Datum: the rear face of a servo motor's rear bearing, z = 0, rearward positive.
- Job: carry an encoder's glass disc on the shaft, and clamp the bearing's inner ring (6 mm bore, 9.5 mm outside) against its shoulder.
- Shaft tail: 5.994 mm across, ends at z = 3.7, tapped M2.5 to 5.2 mm deep. Pan-head screw M2.5 x 6, head 5 mm across and 2.1 mm high.
- Disc: 22 mm across, 7 mm bore, 1 mm thick, front face at z = 5.6. It is shifted on the turning shaft until it runs true within 0.005 mm, then glued. A ring magnet with a 7 mm bore is glued on top.
- A fixed base with an 11.6 mm hole surrounds the hub up to z = 3.2; a circuit board lies at z = 9.
- Acceleration reaches 250,000 rad/s²; disc, magnet and hub have about 8 x 10⁻⁸ kg m².
- 20,000 a year.

The hub must add little inertia and run true, so it is turned from 6061-T6. Nose and bore are cut in one clamping; the disc's seat is then cut with the nose in a collet.

The nose is 8.5 mm across and presses on the bearing's inner ring only. The screw pulls on a 1.5 mm web that stays 0.4 mm off the shaft's end, so all its force reaches the bearing.

Acceleration asks for 8 x 10⁻⁸ x 250,000 = 0.02 N m. With some 500 N in the screw, friction of 0.15 and a 3.6 mm radius, the nose holds about 0.27 N m, so no key is needed.

A 13.6 mm flange carries the disc. The pilot above it is 6.8 mm across: the disc can float by 0.2 mm while it is centred, and the glue then holds it. The screw's head sits in a 5.3 mm recess, below the hub's end at z = 7.8.

The model, in CadQuery:

```python
"""Encoder hub. Its nose clamps the rear bearing's inner ring against the shaft's shoulder."""

import cadquery as cq

LEAD_IN = 0.3
REAR_BEARING = (6, 17, 6, 9.5, 9.9)  # 606: bore, outside, width, and the diameters where inner and outer ring end
REAR_BEARING_X = 49
HUB_X = REAR_BEARING_X + REAR_BEARING[2]
DISC_ID = 7
DISC_X = 60.6
DISC_FLOAT = 0.2  # the disc is centred within this play on the turning shaft, to 0.005, before its glue is cured
HUB_D, HUB_FLANGE_D, HUB_FLANGE_T, HUB_END_X = 8.5, 13.6, 1, 62.8
HUB_WEB, HUB_HOLE, HUB_RECESS = 1.5, 2.7, 5.3


def section(*points):
    """Half section through the axis, from (radius, z) corners."""
    return cq.Workplane("XZ").polyline(points).close()


def hub_outline():
    seat, top = DISC_X - HUB_X, HUB_END_X - HUB_X
    pilot = (DISC_ID - DISC_FLOAT) / 2
    return [(HUB_D / 2 - LEAD_IN, 0), (HUB_D / 2, LEAD_IN), (HUB_D / 2, seat - HUB_FLANGE_T), (HUB_FLANGE_D / 2, seat - HUB_FLANGE_T),
            (HUB_FLANGE_D / 2, seat), (pilot, seat), (pilot, top - 0.2), (pilot - 0.2, top)]


seat, top, bore = DISC_X - HUB_X, HUB_END_X - HUB_X, REAR_BEARING[0] / 2
result = section(
    *hub_outline(), (HUB_RECESS / 2, top), (HUB_RECESS / 2, seat), (HUB_HOLE / 2, seat), (HUB_HOLE / 2, seat - HUB_WEB),
    (bore, seat - HUB_WEB), (bore, LEAD_IN), (bore + LEAD_IN, 0),
).revolve(360, (0, 0, 0), (0, 1, 0))
```
